A toy robot's forearm is made of two halves that meet on a plane through its length. This is the half nearer the body. Datum: elbow axis along x at z 0, seam at x 0, body toward -x.

- The same piece serves both arms; in the right arm it is turned half round about z.
- The elbow's post is 4.4 mm across, in a slot reaching 3.95 mm each side of the seam. An O-ring, 4 x 1 mm, sits on the post at the seam. The slot takes a neck 9.6 mm wide.
- The elbow's barrel has a radius of 7 mm.
- The wrist is at z -35.6. The hand's stub is 8.5 mm across, with an 11.2 mm flange at z -33.65 to -32.3 and an O-ring at z -34.85 that needs an 8.7 mm bore.
- The other half has a boss for a 2.3 mm screw at z -25, and 2 mm pins at z -14 (3 mm long) and z -5.2 (2.3 mm long).
- The leg limits the room to 12.5 mm from the seam.
- Sideways pull at the hand: 70 N at z -40.
- 200,000 a year.

The sideways pull decides the elbow end. Each half has a leaf 3.8 mm thick and 9.6 mm wide, and the moment at the leaf's root is 70 N x 32 mm = 2.2 N m. Two leaves bending separately would see 48 MPa, and polypropylene yields near 30. Bending as one they would see 24 MPa, but the pin at z -5.2 would then have to pass 12 MPa x 36.5 mm² = 440 N from leaf to leaf. That is 140 MPa on its 3.1 mm², and polypropylene shears near 20, moist glass-filled nylon near 60. The elbow's post has 0.1 mm of play all round in the eye and can't be counted on for the rest. The true figure lies between and is to be tested, but it may come close to 48 MPa, so in polypropylene the leaf would be overloaded by up to 60%. This half is therefore moulded in PA6 with 30% glass, which bears about 100 MPa even when moist, twice the worst figure if both halves are made of it. It weighs 3.7 g, 1.2 g more than in polypropylene, and its mould is hardened against the glass. The other half's leaf is to carry as much, so its designer is asked for the same material, with a screw hole to suit. Beside a leaf of polypropylene this one, about four times as stiff, would take 80% of the moment and see up to 77 MPa: it would still hold, but with a margin of only 1.3. This leaf has a close hole for the pin, which lines the two leaves up; it flares into the shell, and is tied to the side wall by two ribs.

The eye has a 4.6 mm bore and half of a 6 mm groove for the O-ring. At the wrist, the end wall is half of the 8.7 mm bore, and the hand's flange is trapped behind it.

The piece is alike in front and behind, so one moulding fits both arms. Walls are 1.5 mm, and the skin reaches 11.6 mm from the seam. The screw sits in a well at z -25.

The model, in build123d:

```python
"""Forearm inner, moulded in PA6 with 30% glass for the elbow lug's sake."""

import functools
import math
from bisect import bisect
from itertools import accumulate
from typing import NamedTuple
from build123d import *

X, Y, Z = Vector(1, 0, 0), Vector(0, 1, 0), Vector(0, 0, 1)
FLANK = (Y, Z, X)
PLAN = (X, Y, Z)
LIMB = (Z, Y, X)
FRONT = INNER = LOWER = -1


class Form(NamedTuple):
    """A sculpted body. Rows: place along it, from and to across it, from and to along the pull."""
    axes: tuple
    rows: tuple
    full: tuple = (2.5, 2.5)  # of each half's section: 2 is an ellipse, 5 nearly square
    start: tuple = None  # an end's rounding: its length, and how much it takes off the width and off the height
    end: tuple = None
    parting: float = 0
    slant: float = 0  # of the parting, mm a mm


WALL, DRAFT, RIB_DRAFT, PLAY = 1.5, 1.5, 0.6, 0.1
STUB_RING, WRIST_RING, ELBOW_RING, CORD, SQUEEZE = 13, 7, 4, 1, 0.15  # bores of the O-rings whose friction holds neck and shoulders, wrists, and elbows
STUB_R, WRIST_R = (ring / 2 + CORD - SQUEEZE - PLAY for ring in (STUB_RING, WRIST_RING))
CLEAR_D = 2.5
BOSS_D = 4.4
WELL_D = 4.9
TUBE_D = 7.2
SPIGOT, SEAT = 0.7, 1.3  # a boss enters its well's end so far; the floor under a screw's head
FOREARM = 35.6
LUG_R = 5
LUG_T = 3.8
LUG_NECK = 4.8
LUG_ROOT, LUG_FLARE, LUG_KEY_Z = -7.7, 0.55, -5.2  # a dowel lines up the lug's two leaves
FOREARM_FORM = Form(LIMB, ((-FOREARM, -10.6, 10.6, -10.8, 11.3), (-28, -11.4, 11.4, -11.3, 11.7), (-19, -11.8, 11.8, -11.6, 11.8), (LUG_ROOT, -11.2, 11.2, -11, 11.2)), (3, 3.2), start=(2, 2, 2), end=(5, 4.5, 4.5))
FOREARM_SCREW_Z, FOREARM_PIN_Z = -25, -14


def slope(degrees):
    return math.tan(math.radians(degrees))


def spot(axes, a, b, c):
    return axes[0] * a + axes[1] * b + axes[2] * c


def between(rows, t):
    """A row at t, on curves that pass through the given rows and never overshoot them."""
    k = min(max(bisect([r[0] for r in rows], t) - 1, 0), len(rows) - 2)
    rate = lambda j, i: (rows[j + 1][i] - rows[j][i]) / (rows[j + 1][0] - rows[j][0])
    h = rows[k + 1][0] - rows[k][0]
    s, out = (t - rows[k][0]) / h, []
    for i in range(1, 5):
        near = [rate(min(max(j, 0), len(rows) - 2), i) for j in (k - 1, k, k + 1)]
        p, q = (2 * a * b / (a + b) if a * b > 0 else 0 for a, b in zip(near, near[1:]))
        out.append((1 + 2 * s) * (1 - s) ** 2 * rows[k][i] + s * (1 - s) ** 2 * h * p + s * s * (3 - 2 * s) * rows[k + 1][i] + s * s * (s - 1) * h * q)
    return out


def stations(form, side, wall):
    """Evenly spaced sections, a wall further in: place, reach to either side, reach against and along the pull."""
    first, last = form.rows[0][0], form.rows[-1][0]
    spread = lambda a, b: [a + (b - a) * (1 - math.cos(math.pi * k / 240)) / 2 for k in range(241)]
    table = []
    for t in spread(first, last):
        u0, u1, w0, w1 = between(form.rows, t)
        row = [-u0, u1, -w0, w1]
        for rounding, gone in ((form.start, t - first), (form.end, last - t)):
            if rounding and gone < rounding[0]:
                loss = (1 - math.sqrt(1 - (0.97 * (1 - gone / rounding[0])) ** 2)) / 0.757
                row = [v - loss * r for v, r in zip(row, (rounding[1], rounding[1], rounding[2], rounding[2]))]
        table.append((t, *row))
    if wall:  # the path of a ball that rolls along the outline
        ends = wall if wall > 0 else 0.9 * wall
        rolled = lambda t, i: (min if wall > 0 else max)(r[i] - math.copysign(math.sqrt(wall ** 2 - (r[0] - t) ** 2), wall) for r in table if abs(r[0] - t) < abs(wall))
        table = [(t, *(rolled(t, i) for i in (1, 2, 3, 4))) for t in spread(first + ends, last - ends)]
        table = [r for r in table if r[1] + r[2] > 1.5 and r[3 + (side > 0)] - side * (form.parting + form.slant * r[0]) > 0.3]
    run = [0, *accumulate(math.hypot(b[0] - a[0], max(abs(q - p) for p, q in zip(a[1:], b[1:]))) for a, b in zip(table, table[1:]))]
    count, out = min(max(round(run[-1] / 1.5), 12), 36), []
    for k in range(count + 1):
        j = min(bisect(run, run[-1] * k / count), len(run) - 1)
        f = (run[-1] * k / count - run[j - 1]) / (run[j] - run[j - 1])
        out.append([p + f * (q - p) for p, q in zip(table[j - 1], table[j])])
    return out


def past(wall):
    """The room inside a half shell reaches a little past the parting."""
    return 0.5 if wall > 0.5 else 0


@functools.cache
def half(form, side, wall=0.0):
    """The solid half of a form on one side of its parting, with draft; with a wall, what lies so far inside it (outside, if negative)."""
    rows, arches = stations(form, side, wall), []
    handle = (8 * 2 ** (-1 / form.full[side > 0]) - 4) / 3
    for t, left, right, *tops in rows:
        base = form.parting + form.slant * t - side * past(wall)
        high, middle = tops[side > 0] - side * base, (right - left) / 2
        reach, lean = (right + left) / 2, min(slope(DRAFT) * high, (right + left) / 6)
        tilt = slope(DRAFT) * (1 - 2 * (t - rows[0][0]) / (rows[-1][0] - rows[0][0]))
        poles = [(reach, 0), (reach - lean * handle, high * handle), ((reach - lean) * handle, high)]
        poles += [(-u, h) for u, h in reversed(poles)]
        arches.append(Edge.make_bspline([spot(form.axes, t + tilt * h, middle + u, base + side * h) for u, h in poles], [0, 0, 0, 0, 1, 1, 2, 2, 2, 2], 3))
    skin = Shell.make_loft([Wire([arch]) for arch in arches]).face()
    rims = skin.edges().sort_by(lambda e: side * ((e @ 0.5).dot(form.axes[2]) - form.slant * (e @ 0.5).dot(form.axes[0])))
    chords = [Edge.make_line(e @ 0, e @ 1) for e in rims[2:]]
    solid = Solid(Shell([skin, Face(Wire([*rims[:2], *chords])), *(Face(Wire([e, c])) for e, c in zip(rims[2:], chords))]))
    return solid.fix()


def outline(axes, corners, level, inset=0.0):
    """A polygon with rounded corners (u, v, radius), drawn so much further in."""
    points = [Vector(u, v) for u, v, _ in corners]
    turn = math.copysign(1, sum(a.cross(b).Z for a, b in zip(points, points[1:] + points[:1])))
    ways = [((p - points[k - 1]).normalized(), (points[(k + 1) % len(points)] - p).normalized()) for k, p in enumerate(points)]
    points = [p + Z.cross(a + b) * (turn * inset / (1 + a.dot(b))) for p, (a, b) in zip(points, ways)]
    bends = [math.atan2(a.cross(b).Z, a.dot(b)) for a, b in ways]
    legs = [r and max(r - inset * math.copysign(1, bend * turn), 0.2) * math.tan(abs(bend) / 2) for (_, _, r), bend in zip(corners, bends)]
    fits = [min(1, 0.98 * (p - points[k - 1]).length / (legs[k] + legs[k - 1] or 1e-9)) for k, p in enumerate(points)]
    path = []
    for k, (p, (a, b)) in enumerate(zip(points, ways)):
        leg = legs[k] * min(fits[k], fits[(k + 1) % len(points)])
        flat = [p - a * leg, p + (b - a).normalized() * (leg * math.tan(abs(bends[k]) / 4)), p + b * leg] if leg else [p]
        path.append([spot(axes, q.X, q.Y, level) for q in flat])
    edges = []
    for here, then in zip(path, path[1:] + path[:1]):
        edges += [Edge.make_three_point_arc(*here)] if len(here) > 1 else []
        edges.append(Edge.make_line(here[-1], then[0]))
    return Wire(edges)


def prism(axes, corners, start, end, draft=DRAFT, inset=0.0, edge=0.0):
    """An outline drawn out from start to end, narrowing by its draft, with the far edge rounded."""
    solid = Solid.make_loft([outline(axes, corners, start, inset), outline(axes, corners, end, inset + abs(end - start) * slope(draft))], ruled=True)
    if edge > 0:
        solid = solid.fillet(edge, solid.faces().sort_by(lambda f: abs(f.center().dot(axes[2]) - end))[0].edges())
    return solid


def oblong(u0, u1, v0, v1, r=0.0):
    return [(u0, v0, r), (u1, v0, r), (u1, v1, r), (u0, v1, r)]


def turned(at, way, *profile):
    """A solid of revolution from its (radius, distance) pairs along the way."""
    at, out = Vector(at), way.cross(Vector(3, 5, 7)).normalized()
    points = [at + out * r + way * s for r, s in ((0, profile[0][1]), *profile, (0, profile[-1][1]))]
    return Solid.revolve(Face(Wire.make_polygon(points)), 360, Axis(at, way))


def peg(at, way, d, start, end, draft=RIB_DRAFT):
    """A round post or hole that is d across at its end and widens toward its start."""
    return turned(at, way, (d / 2 + abs(end - start) * slope(draft), start), (d / 2, end))


def tube(at, way, length=30):
    return peg(at, way, TUBE_D, length, 0)


def well(at, way, length=30):
    socket, seat = BOSS_D / 2 + 0.05, SPIGOT + SEAT
    return turned(at, way, (socket + 0.2, -0.05), (socket, 0.2), (socket, SPIGOT), (CLEAR_D / 2, SPIGOT), (CLEAR_D / 2, seat), (WELL_D / 2, seat), (WELL_D / 2 + length * slope(RIB_DRAFT), length))


def dowel_hole(at, way, d=2, depth=4, draft=0.0):
    return turned(at, way, (d / 2 + 0.4, -0.1), (d / 2, 0.3), (d / 2 - depth * slope(draft), depth))


FOREARM_JOINT, FOREARM_PIN, LUG_KEY = ((0, 0, z) for z in (FOREARM_SCREW_Z, FOREARM_PIN_Z, LUG_KEY_Z))


def wrist_bore():
    return peg((0, 0, -FOREARM), Z, 2 * (WRIST_R + PLAY), -1, WALL + 1, 0)


def elbow_groove(side):
    """Half of the seat of the O-ring that grips the elbow's pivot."""
    return peg((0, 0, 0), X * side, ELBOW_RING + 2 * CORD, -1, 0.65 * CORD, 0)


def forearm_shell(side, inside):
    """The halves are alike in front and behind, so both arms share them. The lug flares into the shell, and two ribs tie it to the side wall."""
    ribs = [prism(FLANK, oblong(*sorted((s * LUG_NECK, s * (LUG_NECK - 1.3))), FOREARM_PIN_Z - 2, LUG_ROOT), 0, side * 13, -RIB_DRAFT) for s in (1, -1)]
    flare = [outline(PLAN, oblong(*sorted((0, side * (LUG_T + more))), -LUG_NECK - more, LUG_NECK + more), LUG_ROOT + LUG_FLARE - more) for more in (-PLAY, LUG_FLARE + 0.5)]
    with BuildPart() as shell:
        add(half(FOREARM_FORM, side))
        with BuildSketch(Plane.YZ):  # elbow lug
            Circle(LUG_R)
            Rectangle(2 * LUG_NECK, 1 - LUG_ROOT, align=(Align.CENTER, Align.MAX))
            Circle(BOSS_D / 2 + PLAY, mode=Mode.SUBTRACT)
        extrude(amount=side * LUG_T, taper=RIB_DRAFT)
        add(Solid.make_loft(flare, ruled=True))
        add(elbow_groove(side), mode=Mode.SUBTRACT)
        add(half(FOREARM_FORM, side, WALL).cut(*ribs, *inside), mode=Mode.SUBTRACT)
        add(wrist_bore(), mode=Mode.SUBTRACT)
    return shell.part


@functools.cache
def make_forearm_inner():
    with BuildPart() as arm:
        add(forearm_shell(INNER, [tube(FOREARM_JOINT, -X), peg(FOREARM_PIN, -X, 4.2, 15, 0)]))
        add([well(FOREARM_JOINT, -X), dowel_hole(FOREARM_PIN, -X, 2.25, 9, RIB_DRAFT), dowel_hole(LUG_KEY, -X, 2.15, 2.6)], mode=Mode.SUBTRACT)
    return arm.part


result = make_forearm_inner()
```
